Granules slide past a stirrer shaft in the throat of a drone's spreader, and this piece turns with the shaft at up to 136 rpm to keep them from the lip seal beneath its head. Measured up from the top of the fixed bearing post, which is 27.9 mm across, the shaft's head is 28 mm across from 0.8 to 4.5 mm, then 25.2 mm up to 6 mm, where a stirrer plate 44 mm wide is screwed down on it; the outlet windows begin at a radius of 45 mm, and a circlip and bush round the post reach up to 23 mm below its top. It meets damp fertiliser, carries no load but the rub of the granules, and 2,000 are needed a year.

The seal needs a roof that sheds granules and reaches well down past the gap between head and post. A plain sleeve does this, turned from acetal rod in one chucking. Acetal resists damp fertiliser and won't score the post if the two touch.

The sleeve is 34 mm across and 18 mm long, and overlaps the post by 12 mm. A granule would have to climb that far through a gap of 0.45 mm a side to reach the seal. Larger ones can't enter at all. The wall there is 2.6 mm thick, enough for the rubbing, and the outside stays far from the windows. The mouth is opened by a 0.5 mm chamfer.

The upper part is bored 28.1 mm and centres on the shaft's head. At the top a lip, 1.5 mm thick, reaches in over the head's step and lies under the stirrer plate. The plate's own screws hold it, so the skirt needs no fastener and comes off with the stirrer.

The model, in CadQuery:

```python
"""Shaft skirt. Its lip is clamped between the shaft's head and the stirrer."""

import cadquery as cq

POST_D = 28
POST_TOP = 162
SKIRT_D = 34
SKIRT_Z = 150
SKIRT_LIP = (25.4, 1.5)
STIRRER_Z = POST_TOP + 6

HEAD_UNDER = POST_TOP + 0.8
SKIRT_INSIDE = [(POST_D / 2 + 0.9, SKIRT_Z), (POST_D / 2 + 0.4, SKIRT_Z + 0.5), (POST_D / 2 + 0.4, HEAD_UNDER), (POST_D / 2 + 0.05, HEAD_UNDER + 0.5),
                (POST_D / 2 + 0.05, STIRRER_Z - SKIRT_LIP[1]), (SKIRT_LIP[0] / 2, STIRRER_Z - SKIRT_LIP[1]), (SKIRT_LIP[0] / 2, STIRRER_Z)]

result = (
    cq.Workplane("XZ")
    .polyline([*SKIRT_INSIDE, (SKIRT_D / 2, STIRRER_Z), (SKIRT_D / 2, SKIRT_Z)])
    .close()
    .revolve(360, (0, 0), (0, 1))
)
```
